A sheet folder's beam hangs from a pair of arms at each end. A cylinder between the two arms pushes on a crank pin and swings the beam up by 135°.

Sizes are from the folding axis, y forward and z up, with the beam at rest:
- Pivot pin, 70 diameter, on the axis; its locking flat faces up, 32 from its centre.
- Crank pin, 45 diameter, at y -31.3, z -197.5; its flat faces rearward, 20.5 from its centre.
- Neither pin may turn in the arm.
- The beam is welded to the inner arm: a plate end at y 6 to 36, z -375 to -22, and a tube end at y 36 to 236, z -285 to -185.
- A spacer at y 15 to 55, z -355 to -95 is welded between the arms.
- Load: 43 kN at the crank pin of each arm.
- The bores of all arms must line up across the machine.
- 240 a year.

The arm carries a crank load into a welded beam, so it should be weldable plate: S355, 30 thick, profile-cut. At the crank pin the bearing pressure is 43,000 / (45 × 30) = 32 MPa, which is low for this steel.

The outline is the tightest convex shape round four things: a hub of radius 70, a lug of radius 48, the tube's end and the foot of the plate. The whole end of the tube then has metal behind it, and there is no inside corner to start a crack. The hub leaves 35 round its bore and the lug 25.5.

Welding would pull finished bores out of line. They are therefore bored after welding and stress relief, all four arms in one setting.

Set screws hold the pins. An M12 comes down through the hub onto the pivot pin's flat, and an M10 comes in from the rear onto the crank pin's.

CAD program (FreeCAD, mm):

```python
"""Folding arm.

The origin is on the folding axis, in the middle of the plate's thickness.
x runs forward and y up (the brief's y and z); z runs along the axis.
"""

import math
import FreeCAD as App
import Part
from FreeCAD import Vector


def sin(degrees):
    return math.sin(math.radians(degrees))


def cos(degrees):
    return math.cos(math.radians(degrees))


BED = 1115  # height of the folding axis above the floor, from which FOLD_END_Z and FOLD_TUBE_Z are also measured
ANCHOR_PIN = 45
FOLD_Y = (6, 36)
FOLD_END_Z = 740
FOLD_TUBE, FOLD_TUBE_Z = (200, 100, 6), 880
ARM_T = 30
HUB_R, LUG_R = 70, 48
CRANK, CRANK_ANGLE = 200, 9  # behind the plumb line at rest
CRANK_AT = (-CRANK * sin(CRANK_ANGLE), BED - CRANK * cos(CRANK_ANGLE))
PIVOT_PIN = 70
PIVOT_SCREW = 12
CRANK_SCREW = 10
X = Vector(1, 0, 0)
Y = Vector(0, 1, 0)
Z = Vector(0, 0, 1)


def tangent(a, ra, b, rb):
    """Ends of the outer tangent from circle a to circle b, counterclockwise round both."""
    way = b - a
    angle = math.atan2(way.y, way.x) - math.acos((ra - rb) / way.Length)
    normal = Vector(math.cos(angle), math.sin(angle), 0)
    return a + normal * ra, b + normal * rb


def drill(point, way, d, depth):
    """A cylinder to cut that starts at the point and runs along way."""
    return Part.makeCylinder(d / 2, depth, point, way)


hub = Vector(0, 0, -ARM_T / 2)
crank = Vector(CRANK_AT[0], CRANK_AT[1] - BED, 0)
lug = crank + hub

tube_x = FOLD_Y[1] + FOLD_TUBE[0]
tube_y = FOLD_TUBE_Z - BED
corners = [
    Vector(FOLD_Y[0], FOLD_END_Z - BED, hub.z),
    Vector(FOLD_Y[1], FOLD_END_Z - BED, hub.z),
    Vector(tube_x, tube_y - FOLD_TUBE[1] / 2, hub.z),
    Vector(tube_x, tube_y + FOLD_TUBE[1] / 2, hub.z),
]

hub_end, lug_start = tangent(hub, HUB_R, lug, LUG_R)
lug_end, _ = tangent(lug, LUG_R, corners[0], 0)
_, hub_start = tangent(corners[-1], 0, hub, HUB_R)

points = [lug_end] + corners + [hub_start]
edges = [
    Part.Arc(hub_start, hub + Y * HUB_R, hub_end).toShape(),
    Part.LineSegment(hub_end, lug_start).toShape(),
    Part.Arc(lug_start, lug - X * LUG_R, lug_end).toShape(),
]
edges += [Part.LineSegment(p, q).toShape() for p, q in zip(points, points[1:])]

arm = Part.Face(Part.Wire(edges)).extrude(Z * ARM_T)
arm = arm.cut(Part.makeCylinder(PIVOT_PIN / 2, ARM_T, hub))
arm = arm.cut(Part.makeCylinder(ANCHOR_PIN / 2, ARM_T, lug))
arm = arm.cut(drill(Vector(0, 0, 0), Y, PIVOT_SCREW, 2 * HUB_R))  # set screws lock both pins
arm = arm.cut(drill(crank, X * -1, CRANK_SCREW, 2 * LUG_R))

result = arm
Part.show(result)
```
